- Holds an eyepiece with a 50.8 mm barrel on the end of a telescope's drawtube. The user changes eyepieces by hand in the dark.
- Datum: the drawtube's shoulder, 58 mm across. Ahead of it is a male thread M56 × 1, from 2 to 7 mm; the bore is 51 mm.
- To come to focus, the eyepiece's shoulder must rest 10 to 60 mm ahead of the datum.
- The adapter also stops the drawtube's inward travel: it meets the focuser body's rim, 59 mm inside and 65.6 mm outside.
- Eyepieces weigh up to 0.6 kg and must sit without rocking.
- 3,000 a year; dew; no stray reflections.

Thread, seat and stop face all share one axis, so this is a turned part: aluminium 6061, black anodised against dew and glare.

It is 20 mm long. The first 8 mm carry the M56 × 1 thread, then come 2 mm of plain bore, room for the end of the threading tool, then 10 mm of seat bored to 50.9 mm. The 0.1 mm of play lets a cold barrel slide in, and the barrel runs on into the drawtube's bore. The eyepiece's shoulder rests 20 mm ahead of the datum, inside the range for focus.

The outside is 65 mm. Its rear face overlaps the body's 59 mm opening by 2.5 mm and so ends the travel.

Two M4 threads for thumbscrews, 120° apart and 5 mm from the front, push the barrel against the opposite wall. It then touches at three places and cannot rock. The wall of 7 mm gives those threads their length.

The model, in CadQuery:

```python
"""Wide adapter. z runs ahead along its axis; the datum, the drawtube's shoulder, is at z = 165 (DRAW_TOP)."""

import cadquery as cq

DRAW_SPAN = (72, 165)
SEAT_2IN = 50.9
ADAPTER_TOP = 185

THUMB_2IN = (180, 300)  # the thumbscrews' angles round the axis, in degrees
DRAW_LOW, DRAW_TOP = DRAW_SPAN
ADAPTER_2IN = [
    (28, DRAW_TOP),
    (32, DRAW_TOP),
    (32.5, DRAW_TOP + 0.5),
    (32.5, ADAPTER_TOP - 1),
    (31.5, ADAPTER_TOP),
    (SEAT_2IN / 2, ADAPTER_TOP),
    (SEAT_2IN / 2, DRAW_TOP + 10),
    (27.45, DRAW_TOP + 10),
    (27.45, DRAW_TOP + 8),
    (28, DRAW_TOP + 8),
]

piece = cq.Workplane("XZ").polyline(ADAPTER_2IN).close().revolve(360, (0, 0, 0), (0, 1, 0))

# M4 thumbscrew holes, from the axis out through one wall
thumb_hole = cq.Workplane("YZ", origin=(0, 0, ADAPTER_TOP - 5)).circle(4 / 2).extrude(33.5)
for angle in THUMB_2IN:
    piece = piece.cut(thumb_hole.rotate((0, 0, 0), (0, 0, 1), angle))

result = piece
```
